- Fixed axle of a support roller, 143 mm long with a 22 mm bore, under the end of a load rail.
- Datum: roller centre.
- Two ball bearings, 10 x 26 x 8, sit flush in the roller's ends. Outside each is a loose spacer, 4 mm long.
- The roller hangs between two bracket ears, 5 mm thick, with inner faces at ±76 mm. The inner ear has a slot 10.5 mm wide, open at the top. The outer ear has a 6.6 mm hole for a screw.
- The axle must drop in from above with roller and bearings fitted, and must not turn or creep out.
- Load: 1,600 N downward, off centre; about 1,300 N reaches the inner ear.
- Exposed to view and to dust. 600 a year.

The bearings fix the ends at 10 mm, so strength has to be checked there. The inner ear's middle is 11 mm from the bearing's: 1,300 × 11 = 14.3 N m on 98 mm³, or 146 MPa. Stainless 303 bar carries that, turns easily and needs no coating on the bearing seats.

Between the bearings the bar stays 12 mm thick for 127 mm. Its two shoulders keep the inner rings apart, so no long spacer tube is needed.

The ends differ. The inner journal is 23.5 mm long and stays round to 1 mm past its ear, so it lies in the slot over the full thickness. The outer one, 12.5 mm, stops at the ear's inner face, where an M6 screw in a 10 mm deep thread draws it tight. Once tight, that one screw stops both turning and creeping. But an axle that is round all over has nothing to hold it by, so it can turn with the screw and stay loose. The last 5 mm of the inner journal therefore have two flats, 8 mm apart, for a spanner. With the screw and the rail off, the whole roller lifts out.

CAD program (OpenSCAD, mm):

```openscad
// Roller axle, drawn upright: z = 0 is the roller's centre, and the outer end points up.

$fn = 96;
eps = 0.01;

roller_l = 143;
roller_span = 152;
roller_bracket_t = 5;

roller_bearing = [10, 26, 8];
roller_axle_d = 12;
axle_flats = [8, 5];  // width across and length; a spanner holds the axle here while its screw is turned

middle = roller_l - 2 * roller_bearing[2];
d = roller_bearing[0];
journal = (roller_span - middle) / 2;
fork = roller_bracket_t + 1;
across = axle_flats[0];
grip = axle_flats[1];
inner_end = -roller_span / 2 - fork - grip;
outer_end = roller_span / 2;
lead = 0.3;

// A turned shaft with a lead-in on every outer corner.
module shaft() {
    r = d / 2;
    body_r = roller_axle_d / 2;
    rotate_extrude()
        polygon([
            [0, inner_end],
            [r - lead, inner_end],
            [r, inner_end + lead],
            [r, -middle / 2],
            [body_r - lead, -middle / 2],
            [body_r, -middle / 2 + lead],
            [body_r, middle / 2 - lead],
            [body_r - lead, middle / 2],
            [r, middle / 2],
            [r, outer_end - lead],
            [r - lead, outer_end],
            [0, outer_end]
        ]);
}

// Blind tapped hole: the thread, three pitches of core hole, and the drill's point.
module tapped(size, pitch, depth) {
    core = size - pitch;
    deep = depth + 3 * pitch;
    point = core / 2 / tan(59);
    rotate_extrude()
        polygon([
            [0, eps],
            [size / 2, eps],
            [size / 2, -depth],
            [core / 2, -depth],
            [core / 2, -deep],
            [0, -deep - point]
        ]);
}

difference() {
    shaft();

    for (side = [1, -1])
        translate([side * (across + d) / 2 - d / 2, -d / 2, inner_end - eps])
            cube([d, d, grip + eps]);

    translate([0, 0, outer_end])
        tapped(size = 6, pitch = 1, depth = 10);
}
```
